The metal back plate of a walking brace lies against the wearer's lower back for two hours at a time. It needs a pad between the two.

Datum: the plate's middle line, and the height of the hip axis (z = 0); mm.

- Plate: 136 wide from z = 10 up to z = 130. Below z = 10 it narrows evenly to 92 at its lower end, z = -50.
- Eight screws stand out toward the wearer, at 14 and 44 either side of the middle, at z = 28 and 62. Each has a washer of 12 diameter, and washer and head together are 4.9 high.
- To suit the wearer's width, every screw can be moved outward by up to 12.
- Neither the screws nor the plate's edges may be felt, at any setting.
- 40 a year.

Foam 10 mm thick keeps the wearer about 5 mm clear of the screw heads before it is squeezed. It has a cloth face toward the back and is glued to the plate.

The outline follows the plate's and stands 3 mm outside it at the sides, top and bottom, so that the metal edge is covered. All corners are rounded.

Each screw gets a slot of its own, 13 mm wide and 25 mm long. The 12 mm washer needs 24 mm for its travel of 12, so it moves freely with 0.5 mm to spare all round. Separate slots leave a 5 mm bridge of foam between neighbours, where one long opening would leave the back unsupported across both screws.

The pad is flat and of one thickness, so it is simply cut from sheet.

The part in FreeCAD (millimetres):

```python
"""Back pad, drawn flat: X runs across the back, Y is the height above the hip axis (the brief's z), and Z is the foam's thickness."""

import math
import FreeCAD as App
import Part
from FreeCAD import Vector

BAND_Z = 107
BAND_DROP = 62
BACK_PLATE = (136, 180)
BACK_Z = 40
BACK_SLOT = 12
BACK_SCREWS = [(y, BAND_Z - BAND_DROP + z) for y in (14, 44) for z in (-17, 17)]
PAD_T = 5


def rounded(*corners):
    """A closed outline through corners (x, y) or (x, y, radius)."""
    points = [Vector(c[0], c[1], 0) for c in corners]
    edges = []
    ends = []
    for i, (x, y, *radius) in enumerate(corners):
        corner = points[i]
        start = middle = end = corner
        if radius:
            r = radius[0]
            back = (points[i - 1] - corner).normalize()
            ahead = (points[(i + 1) % len(points)] - corner).normalize()
            half_angle = back.getAngle(ahead) / 2
            tangent = r / math.tan(half_angle)
            start = corner + back * tangent
            end = corner + ahead * tangent
            middle = corner + (back + ahead).normalize() * (r / math.sin(half_angle) - r)
        if ends:
            edges.append(Part.LineSegment(ends[-1][1], start).toShape())
        if radius:
            edges.append(Part.Arc(start, middle, end).toShape())
        ends.append((start, end))
    edges.append(Part.LineSegment(ends[-1][1], ends[0][0]).toShape())
    return Part.Face(Part.Wire(edges))


BACK_HOLES = [(k * y, z) for k in (-1, 1) for y, z in BACK_SCREWS]
BACK_SLOTS = [(y + math.copysign(BACK_SLOT / 2, y), z) for y, z in BACK_HOLES]  # for the wearer's width


def back_outline(inset=0):
    half, top, low = BACK_PLATE[0] / 2 - inset, BACK_Z + BACK_PLATE[1] / 2 - inset, BACK_Z - BACK_PLATE[1] / 2 + inset
    return rounded((-half + 22, low, 18), (half - 22, low, 18), (half, 10, 30), (half, top, 10), (-half, top, 10), (-half, 10, 30))


def slot(x, y, length, width):
    """A slot along X, centred on (x, y), with length between its end centres."""
    h, r = length / 2, width / 2
    edges = [
        Part.LineSegment(Vector(x - h, y - r, 0), Vector(x + h, y - r, 0)).toShape(),
        Part.Arc(Vector(x + h, y - r, 0), Vector(x + h + r, y, 0), Vector(x + h, y + r, 0)).toShape(),
        Part.LineSegment(Vector(x + h, y + r, 0), Vector(x - h, y + r, 0)).toShape(),
        Part.Arc(Vector(x - h, y + r, 0), Vector(x - h - r, y, 0), Vector(x - h, y - r, 0)).toShape(),
    ]
    return Part.Face(Part.Wire(edges))


pad = back_outline(-3).extrude(Vector(0, 0, 2 * PAD_T))
for x, y in BACK_SLOTS:
    pad = pad.cut(slot(x, y, BACK_SLOT, 13).extrude(Vector(0, 0, 2 * PAD_T)))

result = pad
Part.show(result)
```
